Earth in a 250 A plug-in tap-off box must run unbroken from the trunking's earth jaw to the branch cable's terminal, and bond the steel body on its way. Measured from the jaw's centre on the inner face of the back wall, M6 studs stand 46 mm to either side, an M8 body stud with a 9 mm collar stands 425 mm along and 30 mm up, and an M8 terminal for a 70 mm² lug is wanted 379.5 mm along and 65 mm up, seated 33.5 mm in front of the wall; the jaw takes two 4 mm rivets 12 mm apart. A mounting pan covers the wall up to 398 mm along, with 9.5 mm free under its screws and its corner cut away from 357.5 mm along and 48 mm up; the bar carries only fault current, until a 250 A fuse clears it, and we need 2,000 a year.

One piece of copper from jaw to terminal leaves no bolted joint in the earth path. At 20 x 4.76 mm it has 95 mm², more than the 70 mm² core it feeds.

The bar lies flat on the wall, so it slips under the pan with 4.7 mm to spare below the screws . The wall is painted, so the body's stud and its nut make the bond. Past the pan's end it turns upward, then back. These turns are cut in the flat, and only the step up to the terminal is bent, twice, with an inside radius of one thickness. That step rises just past the pan's end and carries the pad back over the cut corner, at the terminal's height.

The terminal stud is pressed into a drilled 8 mm seat. The 9.5 mm hole over the body stud's collar leaves 10.5 x 4.76 = 50 mm² beside it. That neck is short, but its heating in a fault is to be tested.

At 2,000 a year I laser-cut it, with no die to pay for, and tin it for the joints.

The model, in OpenSCAD:

```openscad
// Earth bar. From its jaw under the pan to the body's stud, then round the pan's corner and up to its terminal.
// The origin is at the jaw's centre, on the bar's front face: x runs along, y up, and z away from the wall, which lies at z = -BAR_T.

$fn = 96;
eps = 0.01;

T = 1.52;
BAR_T = 4.76;
CLEAR_6 = 6.6;
D = 200;
BACK_Y = D - T;
BAR_W = 20;
RIVET_PITCH = 12;
FUSE_X = 100;
NH1_STUDS = 175;
TRUNK_Z = 220;
BAR_PITCH = 40;
EARTH_Z = TRUNK_Z + 2 * BAR_PITCH;
JAW_X = -192;
SHROUD_STUD = 46;
EARTH_X = 233;
EARTH_STUD_Z = 330;
// the outgoing earth terminal
PE_X = FUSE_X + NH1_STUDS / 2;
PE_Y = 165;
PE_Z = 365;

stud = EARTH_X - JAW_X;
pad = PE_X - JAW_X;
across = PE_Z - EARTH_Z;
rise = BACK_Y - BAR_T - PE_Y;
turn = stud - 15;
riser = pad + 22;

function unit(v) = v / norm(v);
function heading(v) = atan2(v[1], v[0]);
function normal(a) = [-sin(a), cos(a)];

// The arc round corner p, from a to b, at w to the left of a middle line of radius r.
function bend(a, p, b, r, w) =
    let (
        d = unit(p - a),
        e = unit(b - p),
        angle = atan2(cross(d, e), d * e),
        s = sign(angle),
        h = heading(d),
        centre = p - d * r * tan(abs(angle) / 2) + s * r * normal(h),
        steps = ceil($fn * abs(angle) / 360)
    )
    [for (i = [0 : steps]) centre - (s * r - w) * normal(h + angle * i / steps)];

// One edge of the sheet, at w to the left of its middle line.
function edge(points, r, w) =
    let (n = len(points) - 1)
    concat(
        [points[0] + w * normal(heading(points[1] - points[0]))],
        [for (i = [1 : n - 1]) each bend(points[i - 1], points[i], points[i + 1], r, w)],
        [points[n] + w * normal(heading(points[n] - points[n - 1]))]
    );

// A bent sheet's section, from the corners of its middle line and its inside radius.
module section(points, t, radius) {
    r = radius + t / 2;
    left = edge(points, r, t / 2);
    right = edge(points, r, -t / 2);
    polygon(concat(left, [for (i = [len(right) - 1 : -1 : 0]) right[i]]));
}

module bar_holes() {
    for (s = [-1, 1]) {
        translate([s * RIVET_PITCH / 2, 0]) circle(d = 4.1);
        translate([s * SHROUD_STUD, 0]) circle(d = CLEAR_6);
    }
    translate([stud, EARTH_STUD_Z - EARTH_Z]) circle(d = 9.5);
}

difference() {
    union() {
        translate([0, 0, -BAR_T])
            linear_extrude(BAR_T)
                difference() {
                    section([[-SHROUD_STUD - 11, 0], [stud, 0], [stud, across], [turn, across]], BAR_W, 3);
                    bar_holes();
                }
        translate([0, across + BAR_W / 2, -BAR_T / 2])
            rotate([90, 0, 0])
                linear_extrude(BAR_W)
                    section([[turn + eps, 0], [riser, 0], [riser, rise], [pad - 13, rise]], BAR_T, BAR_T);
    }
    translate([pad, across, rise - BAR_T - 1])
        cylinder(d = 8, h = BAR_T + 2);
}
```
